- Function: joins a stepper motor to the base of a small linear stage and carries the lead screw's whole thrust, 110 N either way.
- Heights are from the host's mounting face, widths from the centre line. The part must not touch the host.
- Motor: NEMA 11, 28 mm square, axis at height 22 mm. Pilot 22 mm across and 2 mm high; four M2.5 threads on a 23 mm square, open toward the part and free to a depth of 4.3 mm, where the motor's own screws end. A 6 mm screw runs out through the pilot.
- Base: 30 mm wide, two M3 threads 21 mm apart and two 2 mm dowels 11 mm apart, all at height 3.6 mm, dowels standing out 3 mm.
- Carriage: two screw heads, 5.7 mm across and 16.5 mm apart at height 22 mm, strike the inner face at the end of travel.
- Service: the part must come off the base with the motor still attached.
- Dry indoor use; 3,000 needed a year.

Thrust and alignment both pass through this plate, so it is milled from 6061-T6 flat bar, with the pilot's seat and dowel holes cut in one set-up. At 5.5 mm thick it sees about 28 MPa across the lower screw holes under 110 N.

The pilot's seat is 22.01 mm across and 2.3 mm deep, so the motor seats on its face and not on the pilot's end. A 7 mm hole passes the screw.

The M2.5 screws enter from the inner face. Their 3.7 mm counterbores leave 1.8 mm under the heads, so a 5 mm screw reaches 3.2 mm into the motor. The heads lie below the inner face, which stays flat where the carriage's screws strike.

The M3 heads sit on the motor's side at height 3.6 mm. The motor's underside is at 8 mm, so a long hex key passes beneath it and the plate comes off with its motor.

The part in FreeCAD (millimetres):

```python
"""Motor plate. The NEMA 11 face lies at z = 0, and y is the height from the host's mounting face."""

import FreeCAD as App
import Part
from FreeCAD import Vector

WIDTH, AXIS_Z = 30, 22
CORNER_R, EDGE, LEAD_IN, BURR = 0.4, 0.2, 0.3, 0.1
M3_CLEAR = 3.4
M3_CBORE = 5.8
M25_CLEAR = 2.8
M25_CBORE = 5
TIE_SPAN, TIE_Z = 21, 3.6  # the screws that hold the plate to the base
DOWEL_D = 2
DOWEL_SPAN = 11
DOWEL_PLAY = 0.02
PLATE_T, PLATE_SINK, SCREW_CLEAR = 5.5, 3.1, 7
PLATE_LIFT = 0.3  # the plate stays clear of the host's mounting face
MOTOR_PLATE_H, MOTOR_PLATE_R = 36.5, 3
PILOT_SEAT_D, PILOT_SINK, MOTOR_SINK = 22.01, 2.3, 3.7  # bored to H7 for the NEMA 11 pilot
MOTOR_HOLES = 23


def pair(span):
    return -span / 2, span / 2


def four(across, along):
    return [(x, y) for y in pair(along) for x in pair(across)]


TIE_HOLES = [(x, TIE_Z) for x in pair(TIE_SPAN)]
DOWEL_HOLES = [(x, TIE_Z) for x in pair(DOWEL_SPAN)]
MOTOR_SQUARE = four(MOTOR_HOLES, MOTOR_HOLES)


def seat(d, depth, lead_in=LEAD_IN):
    """The room of a bore that goes down from z = 0, with its lead-in."""
    bore = Part.makeCylinder(d / 2, depth - lead_in, Vector(0, 0, -depth))
    mouth = Part.makeCone(d / 2, d / 2 + lead_in, lead_in, Vector(0, 0, -lead_in))
    return bore.fuse(mouth)


def from_top(room, x, y):
    return room.translated(Vector(x, y, PLATE_T))


def from_below(room, x, y):
    return room.rotated(Vector(0, 0, 0), Vector(1, 0, 0), 180).translated(Vector(x, y, 0))


def hole(d, x, y):
    """A hole through the whole plate."""
    return Part.makeCylinder(d / 2, PLATE_T + 2, Vector(x, y, -1))


def upright_edges(shape, low, high):
    """The edges along z whose y lies between low and high."""
    return [
        e for e in shape.Edges
        if abs(e.CenterOfMass.z - PLATE_T / 2) < 0.01 and low < e.CenterOfMass.y < high
    ]


plate = Part.makeBox(WIDTH, MOTOR_PLATE_H - PLATE_LIFT, PLATE_T, Vector(-WIDTH / 2, PLATE_LIFT, 0))
plate = plate.makeFillet(MOTOR_PLATE_R, upright_edges(plate, AXIS_Z, MOTOR_PLATE_H + 1))
plate = plate.makeFillet(CORNER_R, upright_edges(plate, -1, PLATE_LIFT + 0.01))
rims = [e for e in plate.Edges if abs(e.CenterOfMass.z - PLATE_T / 2) > PLATE_T / 2 - 0.01]
plate = plate.makeChamfer(EDGE, rims)

for x, y in MOTOR_SQUARE:
    plate = plate.cut(from_top(seat(M25_CBORE, MOTOR_SINK, BURR), x, AXIS_Z + y))
    plate = plate.cut(hole(M25_CLEAR, x, AXIS_Z + y))
for x, y in TIE_HOLES:
    plate = plate.cut(from_below(seat(M3_CBORE, PLATE_SINK, BURR), x, y))
    plate = plate.cut(hole(M3_CLEAR, x, y))
for x, y in DOWEL_HOLES:
    plate = plate.cut(from_top(seat(DOWEL_D + DOWEL_PLAY, PLATE_T), x, y))
plate = plate.cut(from_below(seat(PILOT_SEAT_D, PILOT_SINK), 0, AXIS_Z))
plate = plate.cut(hole(SCREW_CLEAR, 0, AXIS_Z))

result = plate.removeSplitter()
Part.show(result)
```
